- Carries the inner magnet ring of a magnetic coupling on the end of a motor shaft, in a dry housing.
- Datum: the shaft's shoulder; distances run towards the free end.
- Shaft: steel, 10 mm behind the shoulder. Ahead of it is a straight knurl of 8.03 mm diameter and 12 mm length.
- Magnet ring: bore 20 mm, outside 26 mm, 14 mm long. It must lie between 2 and 16 mm. Its field closes within the ring, so it needs no iron behind it.
- A fixed cup surrounds it: bore 27 mm, floor at 16.6 mm.
- Torque: 1.3 N m in use; the coupling slips at 2.8. Speed 3,000 rpm.
- 420 a year.

With no iron needed behind the magnets, the hub can be aluminium. That is light on an overhung shaft end, and soft enough for the steel knurl to bite into. It is turned from bar in 6061-T6 and left bare, since it runs dry.

The bore is 8 mm, 0.03 mm under the knurl, and the hub is pressed up to the shaft's shoulder. At 2.8 N m the knurl carries 700 N on about 300 mm², or 2.3 MPa.

The seat for the ring is 19.94 mm, which leaves 0.03 mm all round for adhesive. The bond sees 280 N on 880 mm², or 0.3 MPa. A flange 2 mm thick and 24 mm across sets the ring's place along the shaft and clears the cup by 1.5 mm. The hub is 16 mm long, so it ends level with the ring and 0.6 mm short of the cup's floor. Small chamfers lead in both the knurl and the ring.

The model, in CadQuery:

```python
"""Driver hub. Carries the dry magnet ring, which needs no back iron.

The shaft's shoulder is at z = 90, and its free end points towards -z.
"""

import cadquery as cq

INNER_MAGNET = (20, 26, 14)
MAGNET_Z = 74
DRIVER_END = 90
DRIVER_BORE = 8
BOND = 0.06

seat, end = (INNER_MAGNET[0] - BOND) / 2, MAGNET_Z + INNER_MAGNET[2]
hub = (
    cq.Workplane("XY", origin=(0, 0, MAGNET_Z))
    .circle(seat)
    .extrude(end - MAGNET_Z)
    .faces("<Z")
    .edges()
    .chamfer(0.3)
    .faces(">Z")
    .workplane()
    .circle(seat + 2)
    .extrude(DRIVER_END - end)
    .faces(">Z")
    .workplane()
    .hole(DRIVER_BORE)
    .faces(">Z")
    .edges(cq.selectors.RadiusNthSelector(0))
    .chamfer(0.3)
)

result = hub
```
